- Pitch control surface on a small drone's tailplane; it moves ±20°.
- Datum: middle of the hinge line, on the upper face.
- The opening in the tailplane is 412 mm long. Its front wall is 0.8 ahead of the hinge line at the top and leans away below. The trailing edge must line up with the tailplane's, 33 aft.
- Tailplane thickness at the hinge is 6.5 mm, and both faces close at 3° toward the rear.
- Four bought hinge points at ±35 and ±170: legs 2.5 mm across, reaching 13.5 aft of their pins, which lie 3.2 below the upper face.
- A 0.05 mm tape, stuck to the tailplane's upper face, covers the gap and laps 3 aft of the hinge line.
- A control horn is glued underneath, 23.65 to the left. Its two tapered pegs, 2.7 to 2.1 mm across and 2.8 long, stand square to the lower face and enter it 8.5 and 14.5 aft.
- Hinge moment in cruise: 0.035 N m.
- Light, knock-resistant, 300 a year.

The surface continues the tailplane's wedge, so it tapers from 6.5 mm to a 3 mm trailing edge, which is also as thin as bead foam fills. I mould it in EPP, like any light part that gets knocked in handling.

It is 410 mm long, which leaves 1 mm at each end. The nose starts 0.8 mm behind the hinge line and leans back 8° going down. The pins lie at mid-thickness, so at 20° up the top corner, with its film, swings forward and still clears the tailplane by about 0.4 mm. Going down there is more room, because the groove widens below.

The hinge holes run fore and aft inside the thin section. They are drilled after moulding and skinning, 2.6 mm across and 14 deep from the pins, with about 1.2 mm of foam left above and below at their ends.

Two tapered sockets, 3 mm deep, take the horn's pegs. They locate it and help the glue carry the hinge moment. Above them only 2.6 and 1.9 mm of foam is left, too thin for beads to fill, so they too are made after moulding, with a tapered cutter.

In bare foam the elevator would be too soft in torsion. The hinge moment is spread over 410 mm and the far end lies 229 mm from the horn; with a torsion constant of about 1100 mm⁴ and a shear modulus of about 5 MPa, that end would twist by 35 / 410 × 229² / (2 × 5 × 1100) = 0.41 rad, or 23°, which is more than the whole throw. So the foam is primed and gets a skin of 0.05 mm PET film, bonded all round the section and lapped 5 mm on the lower face, behind the horn. It is open only under the horn, which is glued to the foam itself, and at the four hinge holes. This closed skin encloses 148 mm² and is 73 mm round, so its torsion constant is 4 × 148² × 0.05 / 73 = 60 mm⁴; with a shear modulus of about 1500 MPa, the far end twists by 35 / 410 × 229² / (2 × 1500 × 60) = 0.025 rad, or 1.4°. The film adds about 2 g. The model below shows the foam alone.

The model, in CadQuery:

```python
"""Elevator."""

import math
import cadquery as cq

GAP = 0.2  # glue line round what is let into foam
EDGE_T = 3  # of all trailing edges: the thinnest wall that beads fill
HINGE_GAP = 0.8
HINGE_HOLE = (2.6, 14)
ELEVATOR_POINTS = (-170, -35, 35, 170)
ELEVATOR_L = 410
TAIL_CHORD, TAIL_WEDGE = 33, 3  # of elevator and rudder
ROD_BEND = 2.4
ROD_CROSS = 2
ROD_JOG = ROD_BEND + ROD_CROSS / 2  # from the servo's arm to the rod and the horn
HORN_PEGS = (9, 15)  # along the lower face, from the horn's origin 0.46 ahead of the hinge line
HORN_PEG = (2.7, 2.1, 2.8)
ELEVATOR_SERVO_X = 6
SERVO_UP = 6.8
SERVO_COLLAR = 4
SERVO_SPLINE_L = 3
SERVO_ARM_T = 1.5
SERVO_ARM_HOLES = (9, 12, 15)
SERVO_TOP = SERVO_UP + SERVO_COLLAR + SERVO_SPLINE_L + 1.2
SERVO_ARM_Z = SERVO_TOP - SERVO_ARM_T / 2


def tan(degrees):
    return math.tan(math.radians(degrees))


TAIL_T = EDGE_T + 2 * TAIL_CHORD * tan(TAIL_WEDGE)
HINGE_DEPTH = TAIL_T / 2  # of all hinge pins under the taped face
HORN_DROP = SERVO_ARM_HOLES[1] - HINGE_DEPTH
ELEVATOR_HORN = cq.Location(
    (ELEVATOR_SERVO_X + SERVO_ARM_Z + ROD_JOG, 0, -HINGE_DEPTH - SERVO_ARM_HOLES[1]), (1, 0, 0), TAIL_WEDGE
) * cq.Location((0, 0, HORN_DROP))


def surface_outline(chord, slope, thick, bevel):
    """Section of a control surface about its hinge: the taped face falls by slope, and the nose is bevelled."""
    edge = -chord * tan(slope)
    heel = HINGE_GAP + thick * tan(bevel)
    return [(HINGE_GAP, -HINGE_GAP * tan(slope)), (chord, edge), (chord, edge - EDGE_T), (heel, -thick + heel / chord * (thick + edge - EDGE_T))]


def horn_pegs(play=0):
    peg = cq.Solid.makeCone((HORN_PEG[0] + play) / 2, (HORN_PEG[1] + play) / 2, HORN_PEG[2] + play + 0.5)
    return (
        cq.Workplane(cq.Plane(ELEVATOR_HORN))
        .pushPoints([(0, y, -0.5) for y in HORN_PEGS])
        .eachpoint(lambda loc: peg.moved(loc), useLocalCoordinates=True)
    )


def hinge_holes(points):
    """Drilled after moulding, aft into a control surface"""
    return (
        cq.Workplane("XZ", origin=(0, 0, -HINGE_DEPTH))
        .pushPoints([(x, 0) for x in points])
        .circle(HINGE_HOLE[0] / 2)
        .extrude(-HINGE_HOLE[1])
    )


def elevator_blank():
    return (
        cq.Workplane("YZ")
        .polyline(surface_outline(TAIL_CHORD, TAIL_WEDGE, TAIL_T, 8))
        .close()
        .extrude(ELEVATOR_L / 2, both=True)
        .cut(horn_pegs(GAP))
    )


# Skinned all round with 0.05 mm PET film, which isn't drawn, before the hinge holes are drilled
blank = elevator_blank()

result = blank.cut(hinge_holes(ELEVATOR_POINTS))
```
